The rider in a closed, turning cabin hears instructions from a round loudspeaker held off the frame. Design its arm.

Datum: the cabin's centre; x forward, y left, z up.

- Frame: an upright tube with a flat inner face at y = 665, from x = 125 to 165. It has two M6 threads at x = 145, z = 245 and 285.
- Speaker: 150 mm across, 0.75 kg. The centre of its back is at (466, 510, 295), and it faces inward, turned 27° toward the rear. Two M5 threads, 12 mm deep, lie level, 45 mm to either side of its centre.
- Someone climbing in may grab the arm: take 200 N at its end, in any direction.
- The cabin runs upside down, and the arm mustn't ring.
- 12 a year.

The speaker's back already lies in a plane 27° from the tube's face, so one bend in one plate makes foot and arm together. It needs no weld.

The grab decides the thickness, not the speaker's 7 N. 200 N at the end, 392 mm from the bend, is 78 N m across the flat of the plate. At the root the arm is 80 mm high, and 6.35 mm of S355 then sees about 146 MPa. The foot's screw line, 27 mm further back and weakened by two holes, sees about 190 MPa. The moment falls toward the end, so the arm tapers to 40 mm there.

The foot is 50 mm long and 80 mm high and covers the tube's 40 mm face. The bend lies 10 mm beyond the tube's edge, so its radius doesn't ride on the corner.

The model, in FreeCAD:

```python
"""Speaker arm."""

import math
import FreeCAD as App
import Part
from FreeCAD import Vector

PLATE_6 = 6.35
CLEAR = {3: 3.4, 4: 4.5, 5: 5.5, 6: 6.6, 8: 9, 10: 11, 12: 13.5}
HUB_Y = 725
HOOP_X = 145
HOOP_W = 60
HOOP_H = 40
SPEAKER_Z = 295
SPEAKER_REACH = 330
SPEAKER_ANGLE = -27
SPEAKER_HOLES = [(45, 0), (-45, 0)]
ARM_FOOT, ARM_SCREWS_Z = (225, 305), (245, 285)
UP = Vector(0, 0, 1)
NEAR = Vector(0, -1, 0)


def at_angle(r, angle, at=(0, 0)):
    return at[0] + r * math.cos(math.radians(angle)), at[1] + r * math.sin(math.radians(angle))


def drill(places, d, depth, out):
    """Cylinders to cut, depth to either side of each place."""
    return [Part.makeCylinder(d / 2, 2 * depth, place - out * depth, out) for place in places]


ARM_ROOT = (HOOP_X + HOOP_H / 2 + 10, HUB_Y - HOOP_W)
arm_screws = [Vector(HOOP_X, ARM_ROOT[1], z) for z in ARM_SCREWS_Z]

(x, y), length = ARM_ROOT, SPEAKER_REACH + 62
bottom, top = ARM_FOOT
along = Vector(*at_angle(1, SPEAKER_ANGLE), 0)
behind = Vector(*at_angle(1, SPEAKER_ANGLE - 90), 0)

# The bend takes this much off both flats
r = math.ceil(PLATE_6)
back = (r + PLATE_6) * math.tan(math.radians(abs(SPEAKER_ANGLE) / 2))

foot = Part.makeBox(HOOP_H + 10 - back, PLATE_6, top - bottom, Vector(x - HOOP_H - 10, y - PLATE_6, bottom))

# The arm tapers from the foot to the tip
low = bottom + (SPEAKER_Z - 20 - bottom) * back / length
high = top + (SPEAKER_Z + 20 - top) * back / length
outline = [(back, low), (length, SPEAKER_Z - 20), (length, SPEAKER_Z + 20), (back, high)]
points = [Vector(x, y, 0) + along * u + UP * z for u, z in outline]
arm = Part.Face(Part.makePolygon([*points, points[0]])).extrude(behind * PLATE_6)

# The bend is as high as the two flats have in common
low, high = max(bottom, low), min(top, high)
points = [Vector(x - back, v, z) for v, z in [(y - PLATE_6, low), (y, low), (y, high), (y - PLATE_6, high)]]
section = Part.Face(Part.makePolygon([*points, points[0]]))
bend = section.revolve(Vector(x - back, y - r - PLATE_6, 0), UP, SPEAKER_ANGLE)

part = foot.multiFuse([bend, arm]).removeSplitter()

speaker = Vector(*at_angle(SPEAKER_REACH, SPEAKER_ANGLE, ARM_ROOT), SPEAKER_Z) + behind * PLATE_6
speaker_screws = [speaker + along * u + UP * v for u, v in SPEAKER_HOLES]
for hole in drill(arm_screws, CLEAR[6], 8, NEAR) + drill(speaker_screws, CLEAR[5], 8, behind):
    part = part.cut(hole)

result = part
Part.show(result)
```
